This is the floor of a small warehouse robot's welded chassis. Datum: midway between the drive wheels, on the floor's top face; x right, y rear, mm.

- Wheels: 150 diameter, x 175 to 215 each side, axis 43 up, moving 10 up and down.
- A hub flange of 42 radius, on the wheel's axis and moving with it, dips through at x 132 to 150.
- Casters swivel at (±170, -180) and (±170, 205), sweeping a 51 radius.
- Side walls, 3 thick, stand at x 109 to 112, with lugs 20 long at y ±98 and ±242.
- Caster shelf legs, 4 thick, stand at y -114 and 139, with lugs 20 long at x ±140 and ±200.
- Guide rods end at (±150, ±62), M6 from below, 100 N each when the robot is lifted.
- Cover pegs, 4.2 diameter, slide in endwise at (±70, ±259), (±224, -102) and (±224, 127).
- Sensor barrel: 30, at (0, 30).
- Battery strap: two M4 screws at (±14, 256).
- Battery: 204 x 160, 8.6 kg, centred at (0, 161) in a sheet tray welded to the floor.
- Room inside the cover: 476 x 546.
- 150 a year.

Wheels and casters, with their room, take most of the area outside the walls, so the plate becomes a spine between the walls with four wings, one before and one behind each wheel. The wings stop 58 mm from each caster's axis, 7 mm clear of its sweep. The spine widens from 112 to 118 mm half width at its ends, which leaves metal outside the end wall slots.

It is laser-cut from 5 mm S235, which welds well. The lugs drop into slots with 0.2 mm of play lengthwise and 0.6 mm across, so the chassis locates itself. The thickness gives the strap's M4 threads seven turns. A lifted rod foot bends the wing at the wall by 100 N x 38 mm = 3.8 Nm over a 56 mm width at least, beside the lug slot, about 16 MPa.

The peg slots are 6 mm wide and flare to 9 mm at the edge, so a cover finds them blind. A 150 x 110 mm window lies under the battery. The outline and larger openings get a 0.5 mm chamfer on both faces for the hands that reach in.

CAD program (FreeCAD, mm):

```python
"""Base plate. Its underside lies at z = 0, so the brief's datum is at z = 5."""

import math

import FreeCAD as App
import Part
from FreeCAD import Vector

SIDES = (1, -1)
QUARTERS = [(1, -1), (-1, -1), (1, 1), (-1, 1)]
HALF_W, HALF_L = 240, 275
FLOOR_T = 5
CLEAR = {3: 3.4, 4: 4.5, 5: 5.5, 6: 6.6, 8: 9}  # clearance holes, ISO 273
PLATE_EDGE = 0.5
SCREW_RIM = 40  # a hole with a shorter rim than this takes a screw, pin or clinch nut, and stays square
WALL_X = 109
WALL_T = 3
WALL_OUT = WALL_X + WALL_T
WALL_TABS = (-242, -98, 98, 242)
TAB = 20
TAB_PLAY = 0.2
STATION_AT = (0, 30)
STATION_D = 30
SPINE_HALF, SPINE_STEP, FLOOR_HALF, WING_X = 118, 224, 266, 232
WHEEL_SLOT, HUB_SLOT = (170, 76), (119, 46)
SHELF_BACK = 68
SHELF_T = 4
SHELF_TABS = (-30, 30)
CASTER_X = 170
CASTER_Y = {-1: 180, 1: 205}
CASTER_ROOM = CASTER_X - WALL_OUT  # 58 round each swivel, of which the wheel sweeps 51
BATTERY_Y = 161
STRAP_SCREWS = (-14, 14)
STRAP_FOOT_Y = 256
FACE_X = 132
ROD_Y = 62
CARRIAGE_W = 36
ROD_X = FACE_X + CARRIAGE_W / 2
CLIP_HOLE = 16
PEG_SLOT = 6


def outline(points):
    """A closed outline through (x, y) or (x, y, corner radius)."""
    corners = []
    for i, (x, y, *radius) in enumerate(points):
        p = Vector(x, y, 0)
        if not radius:
            corners.append([p])
            continue
        r = radius[0]
        before, after = points[i - 1], points[(i + 1) % len(points)]
        back = (Vector(before[0], before[1], 0) - p).normalize()
        ahead = (Vector(after[0], after[1], 0) - p).normalize()
        half = back.getAngle(ahead) / 2
        inward = (back + ahead).normalize()
        reach = r / math.tan(half)
        corners.append([p + back * reach, p + inward * (r / math.sin(half) - r), p + ahead * reach])
    edges = []
    for i, corner in enumerate(corners):
        edges.append(Part.makeLine(corners[i - 1][-1], corner[0]))
        if len(corner) == 3:
            edges.append(Part.Arc(*corner).toShape())
    return Part.Face(Part.Wire(edges))


def circles(points, d):
    return [Part.makeCylinder(d / 2, FLOOR_T, Vector(x, y, 0)) for x, y in points]


def window(x, y, w, h, *radius):
    return outline([(x + i * w / 2, y + j * h / 2, *radius) for i, j in [(-1, -1), (1, -1), (1, 1), (-1, 1)]])


def rims(face):
    """The outline of a plate's face and its openings other than screw holes."""
    return [wire for wire in face.Wires if wire.Length > SCREW_RIM]


def break_plate_edges(part, size):
    """Chamfers the rims of both faces; at size 0 the plate stays as cut."""
    if not size:
        return part
    faces = [face for face in part.Faces if abs(face.normalAt(0, 0).z) > 0.99]
    return part.makeChamfer(size, [edge for face in faces for wire in rims(face) for edge in wire.Edges])


RODS = [(s * ROD_X, k * ROD_Y) for s in SIDES for k in SIDES]
SHELVES = [(sx * CASTER_X, sy * (CASTER_Y[sy] - SHELF_BACK)) for sx, sy in QUARTERS]
WING_Y = {end: y - CASTER_ROOM for end, y in CASTER_Y.items()}


def clips(end_x, side_ys, end):
    """Places of the pegs on one half of the cover."""
    ends = [(x, end * (HALF_L - CLIP_HOLE)) for x in end_x]
    return ends + [(s * (HALF_W - CLIP_HOLE), y) for s in SIDES for y in side_ys]


LOW_CLIPS = [clip for end in (-1, 1) for clip in clips((-70, 70), (end * (WING_Y[end] - 20),), end)]


def base_quarter(end):
    """From the hub's slot round the wing and past the caster to the front or the rear edge."""
    (slot_x, slot_y), (hub_x, hub_y), wing = WHEEL_SLOT, HUB_SLOT, WING_Y[end]
    points = [(hub_x, hub_y, 4), (slot_x, hub_y, 4), (slot_x, slot_y, 4), (WING_X, slot_y, 4), (WING_X, wing, 1), (WALL_OUT, wing, 15),
              (WALL_OUT, SPINE_STEP, 4), (SPINE_HALF, SPINE_STEP + SPINE_HALF - WALL_OUT, 4), (SPINE_HALF, FLOOR_HALF, 8)]
    return [(x, end * y, r) for x, y, r in points]


def peg_slot(x, y):
    """Open and flared toward the end from which its half of the cover comes."""
    end, r = 1 if y > 0 else -1, PEG_SLOT / 2
    mouth = WING_Y[end] if abs(x) > SPINE_HALF else FLOOR_HALF
    side = [(r, abs(y) - r, r - 0.5), (r, mouth - 3), (r + 2, mouth + 1)]
    return outline([(x + s * dx, end * dy, *radius) for s in SIDES for dx, dy, *radius in side[::s]][::end])


def make_base_plate(edge=PLATE_EDGE):
    half = base_quarter(-1)[::-1] + base_quarter(1)
    floor = outline(half + [(-x, y, r) for x, y, r in half[::-1]])
    openings = [window(0, BATTERY_Y, 150, 110, 15)]
    for s in SIDES:
        for y in WALL_TABS:
            openings.append(window(s * (WALL_X + WALL_T / 2), y, WALL_T + 3 * TAB_PLAY, TAB + TAB_PLAY))
    for (x, y), (_, end) in zip(SHELVES, QUARTERS):
        for dx in SHELF_TABS:
            openings.append(window(x + dx, y + end * SHELF_T / 2, TAB + TAB_PLAY, SHELF_T + 3 * TAB_PLAY))
    for x, y in LOW_CLIPS:
        openings.append(peg_slot(x, y))
    thickness = Vector(0, 0, FLOOR_T)
    cutters = [opening.extrude(thickness) for opening in openings]
    cutters += circles(RODS, CLEAR[6])
    cutters += circles([STATION_AT], STATION_D + 0.5)
    cutters += circles([(x, STRAP_FOOT_Y) for x in STRAP_SCREWS], 4)
    part = floor.extrude(thickness).cut(cutters).Solids[0]
    return break_plate_edges(part, edge)


result = make_base_plate()
Part.show(result)
```
